The crew squeezes the robot onto the cable by turning one nut with bare or gloved fingers. Please design that nut; we build five robots a year.

It runs on a stainless M6 threaded rod. It pushes through a thrust bearing of 6 × 12 × 4.5 on a 10 mm sleeve, whose last 4.5 mm should sit inside the nut along with the bearing. The sleeve carries an O-ring there, 2 mm cord in a groove of 9 diameter, which should keep the sleeve in and grit out. The rod's pull is up to 1.3 kN while turning, and 1.6 kN when the wheels cross a rib. Vibration must not loosen the nut: a nylon-tipped M4 × 10 set screw is to drag on the rod. Rain and road salt are normal.

A stainless nut on a stainless rod could gall under 1.3 kN, so I turn this one from C360 brass and nickel plate it against salt.

The torque is about 1,300 × 2.7 × 0.235 = 0.8 N m with the bearing taking the end friction. A knurled rim of 32 diameter needs 0.8/0.016 = 50 N from the fingers. The rim is 8 wide with 1 mm chamfers.

A hub of 16 × 10 goes in front. Its pocket is 12.1 across and 9 deep: 4.5 for the bearing and 4.5 for the sleeve, with the O-ring squeezed against the wall. A lead-in helps the ring enter. Nine millimetres of M6 thread remain behind the pocket, one and a half diameters.

The drag screw's M4 thread runs in radially through the middle of the rim. The 10 mm screw ends 13 from the axis, so it lies 3 below the knurl and doesn't catch a glove.

CAD program (CadQuery, mm):

```python
"""Clamp nut."""

import cadquery as cq

LEAD_IN = 0.4
ROD_D = 6
NUT_D = 32
NUT_T = 8
NUT_EDGE = 1
NUT_HUB = (16, 10)
NUT_POCKET = (12.1, 9)
DRAG_SCREW = (4, 10)


hub = (
    cq.Workplane("XY")
    .circle(NUT_HUB[0] / 2)
    .extrude(NUT_HUB[1])
    .faces("<Z")
    .edges()
    .chamfer(LEAD_IN)
)

nut = (
    cq.Workplane("XY", origin=(0, 0, NUT_HUB[1]))
    .circle(NUT_D / 2)
    .extrude(NUT_T)  # knurled
    .edges("%CIRCLE")
    .chamfer(NUT_EDGE)
    .union(hub)
    .cut(cq.Workplane("XY").circle(ROD_D / 2).extrude(NUT_HUB[1] + NUT_T))
    .cut(cq.Workplane("XY").circle(NUT_POCKET[0] / 2).extrude(NUT_POCKET[1]))
    .faces("<Z")
    .edges(cq.selectors.RadiusNthSelector(0))
    .chamfer(LEAD_IN)
)

# a nylon-tipped screw drags on the rod, so that the nut can't shake loose
drag_screw = (
    cq.Workplane("YZ", origin=(0, 0, NUT_HUB[1] + NUT_T / 2))
    .circle(DRAG_SCREW[0] / 2)
    .extrude(NUT_D)
)

result = nut.cut(drag_screw)
```
